- Job: joins the outer end of a swinging toe frame to its bearing, and limits the swing to 60°.
- Datum: the toe axis, where it leaves the bearing block's outer face. Distances are outward, ahead or up from there.
- Frame: the back of its two bars is 35 ahead. Screws 13 outward: M4 at heights 80, 27, 2 and −10; M3 at 42.5 and 57.5.
- Bearing: an 11 mm collar ends 2 outward; an M5 bolt runs on the axis.
- Stops: two 6 mm round spacers stand 6 out of the block, 17 from the axis on its rear side, one 10° above and one 20° below horizontal. The frame starts upright and its top swings forward.
- Load: a toe cramp of 4 N m against a stop.
- No gap to the block may open and close on a finger.
- Indoor use; low mass matters.
- 40 a year.

The load lies in the plane of the swing, so a flat web across the axis carries it well, and one bend turns the web into a plate behind the bars. I cut it by laser from 3 mm 5052 and drill the holes near the bend afterwards, so that bending cannot distort them.

Round the axis the web is a disc of 24 mm radius. It turns past the block at a constant 2 mm, so nothing closes on a finger. The stop slot is 6.6 mm wide at 17 mm radius. Its two ends meet the spacers after 60° of swing, and 3.7 mm of metal remains outside it. The cramp puts 4 / 0.017 = 235 N on a spacer, which is 235 / (6 × 3) = 13 MPa of bearing pressure.

Three more slots, each 6 mm wide, save weight and are too narrow for a finger. The bolt hole is a close 5.1 mm, because it sets the arm's centre.

CAD program (build123d, mm):

```python
"""Crank arm. Clamps the rails' outer ends from behind, and carries the bearing sleeve and the stops' slot; x runs outward from the frame's screws, which lie 13 outward of the brief's datum; y runs backward and z up from the toe axis."""

import math
from build123d import *

THICK = 3
CLEAR_M3 = 3.4
CLEAR_M4 = 4.5
CLEAR_M5 = 5.1
EASE = 2
RELIEF_WIDTH, RELIEF_DEPTH, RELIEF_ROUND = 3, 2, 1.4  # where a bend ends inside a blank
SLIM_SLOT = 6  # slots that save weight are too narrow for a finger
TOE_TRAVEL = 60
RAIL_PITCH = 60
RAIL_FACE = -38
GAP_Z = 20
UPRIGHT = 18
RAIL_BACK = RAIL_FACE + THICK
UPPER_Z, LOWER_Z = GAP_Z + RAIL_PITCH / 2, GAP_Z - RAIL_PITCH / 2
CLAMP_Z, CORNER_Z = (80, 27), (2, LOWER_Z)  # heights of the M4 screws
RAIL_SCREW_PITCH = 15  # between the two M3 screws
RAIL_SCREW_Z = (UPPER_Z - RAIL_SCREW_PITCH / 2, UPPER_Z + RAIL_SCREW_PITCH / 2)
ARM_INSET = 8
ARM_BOTTOM = -20
ARM_TOP = 63
CLAMP_TOP, CLAMP_ROUND = 87, 8
CRANK_SLOTS = [((-21, 4), (-21, 43)), ((-11, 12), (-11, 32)), ((-1, 14), (-1, 21))]
STOP_DISC = 24
STOP_RADIUS = 17
STOP_D = 6
STOP_SLOT = 6.6
STRAIGHT_STOP, BENT_STOP = -20, 10  # their angles on the bearing block


def polar(radius, angle):
    return Vector(radius, 0).rotate(Axis.Z, angle)


def front(y):
    """Sketch plane (x, z) at y; it extrudes toward the toes."""
    return Plane.XZ.offset(-y)


def side(x):
    """Sketch plane (y, z) at x; it extrudes toward +x."""
    return Plane.YZ.offset(x)


def level(z):
    return Plane.XY.offset(z)


def outline(*corners):
    """A face through corners (u, v) or (u, v, radius)."""
    face = Face(Wire.make_polygon([corner[:2] for corner in corners]))
    for u, v, *radius in corners:
        if radius:
            face = face.fillet_2d(radius[0], [face.vertices().sort_by_distance((u, v, 0))[0]])
    return face


def lug(start, *bosses, end):
    """A face from a straight root (end to start), anticlockwise round bosses (centre, radius)."""
    stations = [(Vector(start), 0), *((Vector(centre), radius) for centre, radius in bosses), (Vector(end), 0)]
    flanks = []
    for (a, ra), (b, rb) in zip(stations, stations[1:]):
        out = (b - a).normalized().rotate(Axis.Z, -math.degrees(math.acos((ra - rb) / (b - a).length)))
        flanks.append(Edge.make_line(a + out * ra, b + out * rb))
    crowns = [Edge.make_tangent_arc(a @ 1, a % 1, b @ 0) for a, b in zip(flanks, flanks[1:])]
    return Face(Wire([*flanks, *crowns, Edge.make_line(end, start)]))


def course(start, heading, *run):
    """A line of straights (length) and arcs (radius, angle; + turns left)."""
    here, edges = Vector(start), []
    for step in run:
        if isinstance(step, tuple):
            radius, angle = math.copysign(*step), step[1]
            centre = here + polar(radius, heading + 90)
            edges.append(Edge.make_three_point_arc(*(centre + polar(radius, heading - 90 + angle * f) for f in (0, 0.5, 1))))
            heading += angle
        else:
            edges.append(Edge.make_line(here, here + polar(step, heading)))
        here = edges[-1] @ 1
    return edges


def bent(thickness, start, heading, *run):
    """The section of a strip along a course whose radii are the inside ones. It lies to the left, or to the right if thickness is negative."""
    near, far = (course(Vector(start) + polar(shift, heading + 90), heading, *[(step[0] + abs(thickness) * (step[1] * way > 0), step[1]) if isinstance(step, tuple) else step for step in run])
                 for shift, way in ((0, thickness), (thickness, -thickness)))
    return Face(Wire([*near, *far, Edge.make_line(near[0] @ 0, far[0] @ 0), Edge.make_line(near[-1] @ 1, far[-1] @ 1)]))


def holes(diameter, *centres):
    return [Pos(*tuple(centre)[:2]) * Face(Wire.make_circle(diameter / 2)) for centre in centres]


def slots(width, *runs):
    """Faces with round ends about two points each."""
    return [Face(Wire(Edge.make_line(*run)).offset_2d(width / 2)) for run in runs]


half, fold, root, notch = UPRIGHT / 2, THICK - ARM_INSET, RAIL_BACK + 2 * THICK, ARM_TOP + RELIEF_WIDTH
short = math.degrees((STOP_SLOT - STOP_D) / 2 / STOP_RADIUS)
with BuildPart() as arm:
    with BuildSketch(front(RAIL_BACK)):
        add(outline((fold, ARM_BOTTOM), (half, ARM_BOTTOM, EASE), (half, CLAMP_TOP, CLAMP_ROUND), (-half, CLAMP_TOP, CLAMP_ROUND), (-half, notch, 1),
                    (fold + RELIEF_DEPTH, notch, RELIEF_ROUND), (fold + RELIEF_DEPTH, ARM_TOP, RELIEF_ROUND), (fold, ARM_TOP)))
        add(holes(CLEAR_M4, *[(0, z) for z in CLAMP_Z + CORNER_Z]) + holes(CLEAR_M3, *[(0, z) for z in RAIL_SCREW_Z]), mode=Mode.SUBTRACT)
    extrude(amount=-THICK)
    with BuildSketch(level(ARM_BOTTOM)):
        add(bent(-THICK, (fold, RAIL_BACK), 180, (THICK, -90)))
    extrude(amount=ARM_TOP - ARM_BOTTOM)
    with BuildSketch(side(-ARM_INSET)):
        add(lug((root, ARM_BOTTOM), ((0, 0), STOP_DISC), end=(root, ARM_TOP)))
        add(holes(CLEAR_M5, (0, 0)) + slots(SLIM_SLOT, *CRANK_SLOTS), mode=Mode.SUBTRACT)
        SlotArc(Edge.make_circle(STOP_RADIUS, start_angle=STRAIGHT_STOP - TOE_TRAVEL + short, end_angle=BENT_STOP - short), STOP_SLOT, mode=Mode.SUBTRACT)
    extrude(amount=-THICK)

result = arm.part
```
